Cable loops in Ø32 mm steel spring guards roll round inside the base of a handling robot, and must not catch on or wear the sheet drum that encloses them. Each of the two drum halves has an inner radius of 172 mm and stands from 21 to 225 mm above the floor. At its ends lie flat steel strips, 62 to 208 mm high, whose facing edges are at 8.7° and 134.7° round the drum's axis and reach in to radius 168 mm. The guards' centres run at radius 148 mm, at heights of 53.5 and 180 mm, and the base ring below ends at 36 mm. Design the lining for one half; 400 are needed a year, for a dry, dusty hall.

The lining has to fill the step between the drum and the strips, so its thickness follows: 172 − 168 = 4 mm. PET sheet of that gauge gives the steel guard a smooth plastic face and leaves it 4 mm of air.

The piece covers 125.5°, which leaves 0.9 mm to each strip for cutting and fitting. It stands from 44 to 208 mm. That takes in both heights at which a guard can touch, clears the base ring by 8 mm and ends level with the strips.

It is laser cut as a plain rectangle of about 372 × 164 mm and curved. The bending strain is only 4 / (2 × 170) = 1.2%. It has no holes: bonding it to the drum keeps screw heads out of the guards' way. One shape serves both halves.

CAD program (build123d, mm):

```python
"""Drum liner."""

import math
from functools import cache
from build123d import *

def outline(*points):
    """A face from corners (u, v) or (u, v, radius)."""
    flat, path = [Vector(p[0], p[1]) for p in points], []
    for k, p in enumerate(points):
        if len(p) < 3 or not p[2]:
            path.append([flat[k]])
            continue
        a, b = (flat[k - 1] - flat[k]).normalized(), (flat[(k + 1) % len(flat)] - flat[k]).normalized()
        half = math.acos(a.dot(b)) / 2
        run = p[2] / math.tan(half)
        path.append([flat[k] + a * run, flat[k] + (a + b).normalized() * (p[2] / math.sin(half) - p[2]), flat[k] + b * run])
    edges = []
    for here, then in zip(path, path[1:] + path[:1]):
        if len(here) == 3:
            edges.append(Edge.make_three_point_arc(*here))
        if (then[0] - here[-1]).length > 1e-6:
            edges.append(Edge.make_line(here[-1], then[0]))
    face = Face(Wire(edges))
    return face if face.normal_at().Z > 0 else -face


def oblong(u0, u1, v0, v1, radius=0):
    return outline((u0, v0, radius), (u1, v0, radius), (u1, v1, radius), (u0, v1, radius))


DRUM_R = 172
DRUM_START, DRUM_END, DRUM_EDGE = 0.2, 143.2, 4.2
DRUM_EDGES = (DRUM_START + DRUM_EDGE, DRUM_END - DRUM_EDGE)
BOX_SHEET = 4
STRIP_Z = (62, 208)
STRIP_CHORD = 25
STRIP_R = math.sqrt(DRUM_R ** 2 - (STRIP_CHORD / 2) ** 2)
LINER, LINER_Z, LINER_GAP = 4, (44, STRIP_Z[1]), 0.3
LINER_INSET = math.degrees(math.atan(STRIP_CHORD / 2 / (STRIP_R - BOX_SHEET))) + LINER_GAP
LINER_WALL = (DRUM_R - LINER, LINER, DRUM_EDGES[0] + LINER_INSET, DRUM_EDGES[1] - LINER_INSET, *LINER_Z)


def drum_shell(r, sheet, start, end, z0, z1):
    with BuildPart() as shell:
        revolve(Plane.XZ.rotated((0, 0, start)) * oblong(r, r + sheet, z0, z1), revolution_arc=end - start)
    return shell.part


@cache
def make_drum_liner():
    return drum_shell(*LINER_WALL)


result = make_drum_liner()
```
